Five robot cables, side by side over 32 mm, come up through a slot in a flat cover and must be led to a clamp. It stands on a 1.5 mm sheet trough, whose underside lies 12.5 mm above the cover. This support carries the clamp, 50 mm wide and 16 mm long, with two M3 screws at x = ±20.5. Taking the clamp's middle as origin, the slot ends at y = -50 and the cables run toward +y. M4 screws hold the support to the cover and the tray's rim below at (-19.3, -9.4) and (-7.3, -22.8). The cover's edge runs slantwise under the support, from (-25, 5.9) to (12.7, -36); the side toward the clamp's middle hangs free beyond it. The rolling cables pull with up to 20 N, and 120 supports are made a year.

The cables need a seat at 12.5 mm and a gentle way up to it, which makes a block with a sloping nose. Its section is milled from 6061 in one go, standing up; the block is then faced to 50 mm, the clamp's width.

The flat top reaches from y = 8, the clamp's far edge, to -22. From there the slope falls to 4 mm at y = -36, which leaves 14 mm to the slot for the cables to rise.

Both M4 screws would stand in the way of the trough or the cables, so their heads are sunk to 3 mm above the base and lie below the surface. One counterbore leaves a wall of only 1.7 mm at the block's side; it carries nothing. The M3 threads go right through, 12.5 mm deep.

The part in CadQuery (millimetres):

```python
"""Cable ramp."""

import cadquery as cq


def both(half, middle=0):
    return (middle - half, middle + half)


CLEARANCE = {3: 3.4, 4: 4.5, 5: 5.5, 6: 6.6, 8: 9}
COUNTERBORE = {3: 6.5, 4: 8, 5: 9.5, 6: 11}
PEDESTAL_R = 76
INDEX_T = 8
TRAY_WAY = -48
ARM_V = PEDESTAL_R + INDEX_T
ARM_T = 8
LOOP_X = 157
CLAMP = (50, 16, 16)
CLAMP_SCREW_XS = both(20.5)
RAMP_Y, RAMP_H, LOWER_CLAMP_Y = -48, 12.5, -12
RAMP_SCREW_US = (108, 126)

start, end = both(CLAMP[1] / 2, LOWER_CLAMP_Y)
top = cq.Workplane("XY", origin=(0, 0, RAMP_H))
tray = cq.Workplane("XY", origin=(-LOOP_X, 0, RAMP_H)).transformed(rotate=(0, 0, TRAY_WAY))

ramp = (
    cq.Workplane("YZ")
    .polyline([(RAMP_Y, 0), (end, 0), (end, RAMP_H), (start - 14, RAMP_H), (RAMP_Y, 4)])
    .close()
    .extrude(CLAMP[0] / 2, both=True)
    .copyWorkplane(top)
    .pushPoints([(x, LOWER_CLAMP_Y) for x in CLAMP_SCREW_XS])
    .hole(3)
    .copyWorkplane(tray)
    .pushPoints([(u, ARM_V + ARM_T / 2) for u in RAMP_SCREW_US])
    .cboreHole(CLEARANCE[4], COUNTERBORE[4], RAMP_H - 3)
)

result = ramp
```
